Two cranks of a couch lift must turn together, and this link joins them, pushed with up to 6 kN. Its pivots are 868.5 mm apart. At each end it sits in a fork with 12.6 mm between the cheeks, on a 16 mm pin, and runs on a bought bush of 18 mm outside diameter that is 12 mm long with its 1 mm flange. A steel rib, 20 mm high and 6 mm thick, is to be welded upright along one face, from 68 mm inside each pivot, and stiffens it sideways. One for each couch makes 30 a year.

Between the fork's cheeks there is room for a 10 mm plate plus the bush's flange, so the link is a flat bar of that thickness, laser cut from S355 with both eyes in one piece. The bush holes are reamed to 18 mm.

The width follows from buckling in the plane of the cranks, where the rib helps little. At 30 mm wide the bar has 22,500 mm⁴, and over 868 mm that gives a buckling load of 62 kN, ten times the push. Sideways the bare plate would reach only 6.9 kN, barely over the load, which is why it needs its rib.

The ends are rounded to the bar's own half width. This leaves 6 mm round each bush, or 120 mm² across an eye: 50 MPa if the link is ever pulled with the same 6 kN.

The part in build123d (millimetres):

```python
"""Tie rod."""

import math
from build123d import *

PLATE = 10  # lugs, arms and links
BUSH_D = 18
CRANK_X, CRANK_Z = (-403, 444), 325
TIE_HORNS = ((80, -50), (85, 40))  # length and angle, front and rear; they keep the couch level within 1 degree
TIE_W = 30


def polar(length, angle, about=(0, 0)):
    return about[0] + length * math.cos(math.radians(angle)), about[1] + length * math.sin(math.radians(angle))


def slant(a, b):
    return math.degrees(math.atan2(b[1] - a[1], b[0] - a[0]))


FRONT_CRANK, REAR_CRANK = [(x, CRANK_Z) for x in CRANK_X]
FRONT_TIE, REAR_TIE = polar(*TIE_HORNS[0], FRONT_CRANK), polar(*TIE_HORNS[1], REAR_CRANK)
TIE_L = math.dist(FRONT_TIE, REAR_TIE)


def cut_circles(diameter, points):
    with Locations(*points):
        Circle(diameter / 2, mode=Mode.SUBTRACT)


def outline(points):
    """A polygon as a face, to be added to a sketch; a third number rounds that corner."""
    corners = [Vector(p[0], p[1]) for p in points]
    face = Face(Wire.make_polygon(corners))
    if face.normal_at().Z < 0:
        face = Face(Wire.make_polygon(corners[::-1]))
    for corner, point in zip(corners, points):
        if len(point) > 2:
            face = face.fillet_2d(point[2], [face.vertices().sort_by_distance(corner)[0]])
    return face


def tangent_hull(a, ra, b, rb):
    """Two circles and the straight flanks between them, in the open sketch."""
    lean = math.degrees(math.acos((ra - rb) / math.dist(a, b)))
    way = slant(a, b)
    add(outline([polar(ra, way + lean, a), polar(ra, way - lean, a), polar(rb, way - lean, b), polar(rb, way + lean, b)]))
    for centre, radius in ((a, ra), (b, rb)):
        with Locations(centre):
            Circle(radius)


length = TIE_L
radii = (TIE_W / 2, TIE_W / 2)
holes = (BUSH_D, BUSH_D)
thick = PLATE

with BuildPart() as link:
    with BuildSketch():
        tangent_hull((0, 0), radii[0], (length, 0), radii[1])
        cut_circles(holes[0], [(0, 0)])
        cut_circles(holes[1], [(length, 0)])
    extrude(amount=thick / 2, both=True)

result = link.part
```
